Two wheel drives on each side of a patrol robot need a common seat that keeps every gear unit in line with its axle. The datum is midway between the axles, at their height, on the hull wall's outer face. The wall offers M6 threads at ±150 and ±310, each 44 mm below and 80 above, and has windows of 68 × 94 centred 12 above the axles, which lie at ±234.

Through each window a gear unit meets the seat in the wall's plane: pilot 40, four M5 on a 52 circle at 45°. A bearing housing sits 10 mm further out: spigot 76 × 2.5, flange 118, four M6 on a 100 circle at 45°. Each wheel brings 245 N upward, 196 N sideways at the road and 45 N m of torque; a jack lifts half the robot, 500 N, from below. Spray must not enter the hull. There is room from 70 below to 190 above; 200 are needed yearly.

Alignment decides the process. I mill a 10 mm plate of 6061-T6, 650 × 155 mm, and cut each 40 mm pilot and its 76 mm recess in one set-up, so gear unit and axle share a centre. The recess is 3 mm deep, which leaves 7 mm under the gear unit's screw heads. The housing's M6 threads run through the full 10 mm.

O-rings in grooves 1.5 mm deep seal both faces round the openings. In front, a ring of 80 bore lies between recess and screw holes. At the back, one of 125 bore encloses both the wall's window and the screw holes. Its middle is 8 mm above the axle; centred on the axle, it would be crossed by the window's upper corners. The rings don't guard the screws: the eight housing threads start outside the front rings and come out inside the back ones, and the eight wall screws lie outside them all. Spray could creep into the hull along their threads, so all sixteen screws must be bedded in sealant.

A pocket of 270 × 136 × 6 mm in the back saves about 0.6 kg, and a shallow groove drains it downward. The straight lower edge takes the jack.

CAD program (build123d, mm):

```python
"""Drive plate. Its lower edge is the robot's jacking point.

The origin is the brief's datum; x runs along the hull wall, y up the robot and z outward from the wall.
"""

import math
from build123d import *

SIDES = (1, -1)
BASE = (Align.CENTER, Align.CENTER, Align.MIN)
UP = (0, 0, 1)
DOWN = (0, 0, -1)
CLEAR = {3: 3.4, 4: 4.5, 5: 5.5, 6: 6.6, 8: 9, 10: 11}
LEAD_IN = 0.5
GROOVE_W, GROOVE_DEPTH = 2.7, 1.5  # face grooves for O-rings of 2 mm cord
HOUSING_RING = 80
PLATE_RING = 125
TYRE_R = 190
AXLE_Y, AXLE_Z = 234, TYRE_R
HULL_BOTTOM = 130
PLATE_L, PLATE_T, PLATE_UP, PLATE_DOWN = 650, 10, 95, AXLE_Z - HULL_BOTTOM
PLATE_BOLTS = [(x, y) for x in (-310, -150, 150, 310) for y in (-44, 80)]
RING_RISE, PLATE_POCKET, PLATE_DRAIN = 8, (270, 136, 6), (12, 2)  # middle of the back's O-ring above the axle; pocket in the back and its drain
REDUCER_PILOT = 40
REDUCER_PCD = 52
SPIGOT_D, RECESS, HOUSING_PCD = 76, 3, 100


def at(point, way=UP, across=None):
    """The place whose z points that way."""
    return Plane(origin=point, z_dir=way, x_dir=across).location


def ring_of(count, radius, start=0):
    return [(radius * math.cos(math.radians(start + 360 * k / count)), radius * math.sin(math.radians(start + 360 * k / count))) for k in range(count)]


def rod(d, z0, z1, mode=Mode.ADD):
    with Locations((0, 0, min(z0, z1))):
        Cylinder(d / 2, abs(z1 - z0), align=BASE, mode=mode)


def bore(d, z0, z1):
    rod(d, z0, z1, Mode.SUBTRACT)


def block(width, length, z0, z1, mode=Mode.ADD):
    with Locations((0, 0, min(z0, z1))):
        Box(width, length, abs(z1 - z0), align=BASE, mode=mode)


def lead_in(d, z, way=1):
    """A chamfer at the mouth of a seat that opens that way along z."""
    with Locations(at((0, 0, z - way * LEAD_IN), (0, 0, way))):
        Cone(d / 2, d / 2 + LEAD_IN, LEAD_IN, align=BASE, mode=Mode.SUBTRACT)


def ring_groove(inside, *places):
    """Face grooves for an O-ring of that bore, at places whose z points out of the face."""
    with BuildSketch(*places) as rings:
        Circle(inside / 2 + GROOVE_W)
        Circle(inside / 2, mode=Mode.SUBTRACT)
    extrude(rings.sketch, amount=-GROOVE_DEPTH, mode=Mode.SUBTRACT)


PLATE_AXLES, PLATE_RINGS = ([(end * AXLE_Y, rise) for end in SIDES] for rise in (0, RING_RISE))
PLATE_MIDDLE = (PLATE_UP - PLATE_DOWN) / 2
REDUCER_SCREWS, HOUSING_SCREWS = ring_of(4, REDUCER_PCD / 2, 45), ring_of(4, HOUSING_PCD / 2, 45)


def drive_plate_flat():
    with BuildSketch() as flat:
        with Locations((0, PLATE_MIDDLE)):
            RectangleRounded(PLATE_L, PLATE_UP + PLATE_DOWN, 6)
    return flat.sketch


with BuildPart() as part:
    extrude(drive_plate_flat(), amount=PLATE_T)
    with Locations(*PLATE_BOLTS):
        bore(CLEAR[6], 0, PLATE_T)
    with Locations(*PLATE_AXLES):
        bore(REDUCER_PILOT, 0, PLATE_T)
        bore(SPIGOT_D, PLATE_T - RECESS, PLATE_T)
        lead_in(SPIGOT_D, PLATE_T)
        with Locations(*REDUCER_SCREWS):
            bore(CLEAR[5], 0, PLATE_T)
        with Locations(*HOUSING_SCREWS):
            bore(6, 0, PLATE_T)
    ring_groove(HOUSING_RING, *[Pos(x, y, PLATE_T) for x, y in PLATE_AXLES])
    ring_groove(PLATE_RING, *[at((x, y, 0), DOWN) for x, y in PLATE_RINGS])
    with BuildSketch():
        with Locations((0, PLATE_MIDDLE)):
            RectangleRounded(*PLATE_POCKET[:2], 12)
    extrude(amount=PLATE_POCKET[2], mode=Mode.SUBTRACT)
    with Locations((0, -PLATE_DOWN)):
        block(PLATE_DRAIN[0], PLATE_DOWN, 0, PLATE_DRAIN[1], Mode.SUBTRACT)

result = part.part
```
